To thread new cover film, a tape feeder's operator opens its nip with one finger, by swinging a carrier that holds the idler gear against the drive gear; 4,000 carriers a year are needed, for a room at 15 to 35 °C. From the carrier's pivot (x toward the pick end, y up, z from the feeder's back plane), it turns on a 5.96 mm sleeve between faces at z 7.0 and 13.1, and holds the idler, bore 6.1 mm at z 8.6 to 12.4 and 21.6 mm over its teeth, at (12.6, 19) against a drive gear of 30.4 mm at (37, 19). A spring of 2.8 mm bore at x 11, z 10.9 presses down from y 5.5 with 11 N at 7 mm length, rising by 6.5 N/mm, opening must end at 8° on a fixed 4.4 mm peg at (-6.8, 12.8), which rises from z 4.5 to 6.8, and the space is free up to y 45 and z 15, save for a fixed floor from z 7.4 to 8.4. Its window for the carrier has corners at (-5, -6.3), (-10.2, 8), (-4, 29.5), (19, 27), (19, 13.5), (7.7, 9.3) and (6.3, -6.3), rounded by 1 to 6 mm.

The carrier joins things at several levels: a pivot, the idler's post, a spring seat, a finger piece and a stop. Die-cast zinc gives all of them in one piece. Pivot bore and post are then machined in one set-up, which keeps the two gears parallel.

A plate 1.4 mm thick links a hub 5.9 mm long to the post. It swings inside the floor's window; finger piece and toe start at z 8.5, 0.1 mm above the floor, and may slide on it. The post is 5.9 mm across, for the idler's 6.1 mm bore, and takes an M3 screw. A toe under the spring has a hole for a 2 mm dowel, which centres the coils. The nip closes with 11 x 11 / 19 = 6.4 N.

The finger piece ends 41 mm above the pivot, so opening starts at 11 x 11 / 41 = 3 N and ends near 5.6 N. At its root, 2.8 x 4.5 mm, that makes about 5.6 x 13 / 5.9 = 12 MPa. A peg on the back meets the fixed one at 8°. The gears' axes are then 27.2 mm apart; their tips need 26.0, so film passes freely.

The part in build123d (millimetres):

```python
"""Idler carrier. Carries the idler; its finger opens the nip and its toe takes the spring."""

from math import atan2, cos, degrees, radians, sin, tan
from build123d import *

def polar(r, angle, about=(0, 0)):
    return about[0] + r * cos(radians(angle)), about[1] + r * sin(radians(angle))


def heading(a, b):
    return degrees(atan2(b[1] - a[1], b[0] - a[0]))


def minus(a, b):
    return (a[0] - b[0], a[1] - b[1], *a[2:])


def box(x0, v0, x1, v1, r=0):
    return [(x0, v0, r), (x1, v0, r), (x1, v1, r), (x0, v1, r)]


def beside(line, gap, closed=False):
    """The line that runs gap to the left of this one."""
    out = []
    for k, p in enumerate(line):
        come, go = heading(line[k - 1], p), heading(p, line[(k + 1) % len(line)])
        if not closed and k in (0, len(line) - 1):
            come = go = come if k else go
        turn = (go - come + 180) % 360 - 180
        r = max(p[2] - (gap if turn > 0 else -gap), 0.6) if turn and len(p) > 2 and p[2] else 0
        out.append((*polar(gap / cos(radians(turn / 2)), come + turn / 2 + 90, p), r))
    return out


def anticlockwise(outline):
    area = sum(a[0] * b[1] - b[0] * a[1] for a, b in zip(outline, [*outline[1:], outline[0]]))
    return list(outline) if area > 0 else list(outline)[::-1]


def band(line, width):
    """The outline of a strip along a centre line."""
    return beside(line, width / 2) + beside(line, -width / 2)[::-1]


def rounded(outline, radius):
    """The outline with no corner sharper than this."""
    return [(*p[:2], max(radius, *p[2:], 0)) for p in outline]


WIDTH = 15
CAST_DRAFT = 1.5
CORE_DRAFT = 2.5
MOULD_DRAFT = 1
ROOT_R = 0.5
MOULDED_RUN = 0.1
PRESS = 0.02
END_PLAY = 0.1
STOCK = 0.6
AXLE = (0, 0)
DECK = 4.5
NIP_MODULE = 0.8
DRIVE_TEETH = 36
IDLER_TEETH = 25
DRIVE = (-182, -97)
IDLER = polar(NIP_MODULE * (DRIVE_TEETH + IDLER_TEETH) / 2, 180, DRIVE)
NIP_W = 8.6
CARRIER = (-219, -116)
CARRIER_W = (7.1, NIP_W - END_PLAY, 13)
CARRIER_HUB_D = 11
CARRIER_BORE = 6
CARRIER_PLATE = [(-5, -2), (-8, 9, 3), (0, 28, 3), (13, 24), (13, 14), (7, 10, 2), (4.5, 1)]  # from its pivot
CARRIER_FINGER, CARRIER_FINGER_T = [(-3.5, 1), (-6.7, 9, 3), (1.2, 28.3, 6), (11.3, 34, 4), (11.6, 41)], 2.8
CARRIER_TOE = box(2, -5, 13.5, -1.5, 1)
CARRIER_PAD_D = 11
IDLER_POST_D = 6
IDLER_POST_W = 12.5
CARRIER_PEG = polar(14, 95)
PEG_D = 3
NIP_SPRING_X = -208
NIP_SPRING_W = 10.9
CUT = Mode.SUBTRACT


def profile(outline):
    corners = anticlockwise(outline)
    with BuildSketch() as sketch:
        with BuildLine():
            radii = [p[2] if len(p) > 2 else 0 for p in corners]
            if any(radii):
                FilletPolyline([p[:2] for p in corners], radius=radii, close=True)
            else:
                Polyline([p[:2] for p in corners], close=True)
        make_face()
    return sketch.sketch


def circles(places, d):
    with BuildSketch() as sketch:
        with Locations(*[p[:2] for p in places]):
            Circle(d / 2)
    return sketch.sketch


def prism(shape, w0, w1, draft=0, plane=Plane.XY):
    """An outline or a sketch extruded from level w0 to w1, narrowing by draft on the way."""
    sketch = profile(shape) if isinstance(shape, list) else shape
    with BuildPart() as solid:
        extrude(sketch, abs(w1 - w0), dir=(0, 0, 1))
    pieces = [s.draft(s.faces().filter_by(Axis.Z, reverse=True), Plane.XY, draft) if draft else s for s in solid.solids()]
    return [plane.offset(w0).location * (s if w1 > w0 else s.mirror(Plane.XY)) for s in pieces]


def pad(shape, w0, w1, draft=0, plane=Plane.XY):
    add(prism(shape, w0, w1, draft, plane))


def pocket(shape, w0, w1, draft=0, plane=Plane.XY):
    add(prism(shape, w0, w1, draft, plane), mode=CUT)


def trim(shape, w0, w1, draft=0, plane=Plane.XY):
    add(prism(shape, w0, w1, draft, plane), mode=Mode.INTERSECT)


def bosses(places, d, w0, w1, draft=0, plane=Plane.XY):
    """Round bosses that stand on w0 and are d across at w1."""
    pad(circles(places, d + 2 * abs(w1 - w0) * tan(radians(draft))), w0, w1, draft, plane)


def holes(places, d, w0, w1, draft=0, plane=Plane.XY):
    """Holes that open at w0 and are d across at w1."""
    pocket(circles(places, d + 2 * abs(w1 - w0) * tan(radians(draft))), w0, w1, draft, plane)


def floors(piece, w):
    return piece.faces().filter_by(Axis.Z).filter_by_position(Axis.Z, w - 0.01, w + 0.01)


def blend_walls(piece, w, radius=ROOT_R):
    """Rounds every corner in which a wall rises from level w."""
    roots = []
    for floor in floors(piece, w):
        walls = piece.faces().filter_by(lambda face: (face.center().Z - w) * floor.normal_at().Z > 0.01).edges()
        roots += [edge for edge in floor.edges() if edge in walls]
    fillet(roots, radius)


def blend_roots(piece, w, places, radius=ROOT_R):
    """Rounds the feet of the bosses and ribs that stand free on level w, at these places."""
    feet = [wire for face in floors(piece, w) for wire in face.inner_wires()]
    fillet([edge for foot in feet if any(Face(foot).is_inside((*p[:2], w)) for p in places) for edge in foot.edges()], radius)


def turning(section):
    """A section of (radius, z) corners revolved about z."""
    with BuildPart() as solid:
        revolve(Plane.XZ * profile(section), Axis.Z)
    return solid.part


def ring(bore, d, length):
    return turning(box(bore / 2, 0, d / 2, length))


def carrier_casting():
    """The idler carrier as it leaves the die, which parts at the front of its plate."""
    (under, face, top), idler = CARRIER_W, minus(IDLER, CARRIER)
    with BuildPart() as carrier:
        with BuildSketch(mode=Mode.PRIVATE) as lever:
            add([circles([AXLE], CARRIER_HUB_D), profile(rounded(band(CARRIER_FINGER, CARRIER_FINGER_T), 0.8))])
        pad(box(-15, -10, 20, 45), under, face)  # hub and finger are blended into the plate before it is cut to shape
        pad(lever.sketch, face, top, MOULD_DRAFT)
        blend_walls(carrier, face)
        trim(CARRIER_PLATE, under, top)
        pad(lever.sketch, face, top, MOULD_DRAFT)
        bosses([AXLE, idler], CARRIER_PAD_D, under, face)
        bosses([idler], IDLER_POST_D + STOCK, face, IDLER_POST_W, CAST_DRAFT)
        pad(CARRIER_TOE, face, top, 0.5)
        bosses([CARRIER_PEG], PEG_D - 0.1, under, DECK + ROOT_R, MOULD_DRAFT)
        blend_roots(carrier, under, [CARRIER_PEG])
        blend_roots(carrier, face, [idler])
        holes([AXLE], CARRIER_BORE - 2 * STOCK, under, top, CORE_DRAFT)
    return carrier.part


idler = minus(IDLER, CARRIER)
with BuildPart() as carrier:
    add(carrier_casting())
    add(Pos(*idler, CARRIER_W[1]) * ring(IDLER_POST_D - MOULDED_RUN, CARRIER_PAD_D, IDLER_POST_W), mode=CUT)
    holes([AXLE], CARRIER_BORE, 0, WIDTH)
    holes([idler], 3, 0, WIDTH)
    holes([(NIP_SPRING_X - CARRIER[0], NIP_SPRING_W)], 2 - PRESS, 0, 6, plane=Plane.XZ)

result = carrier.part
```
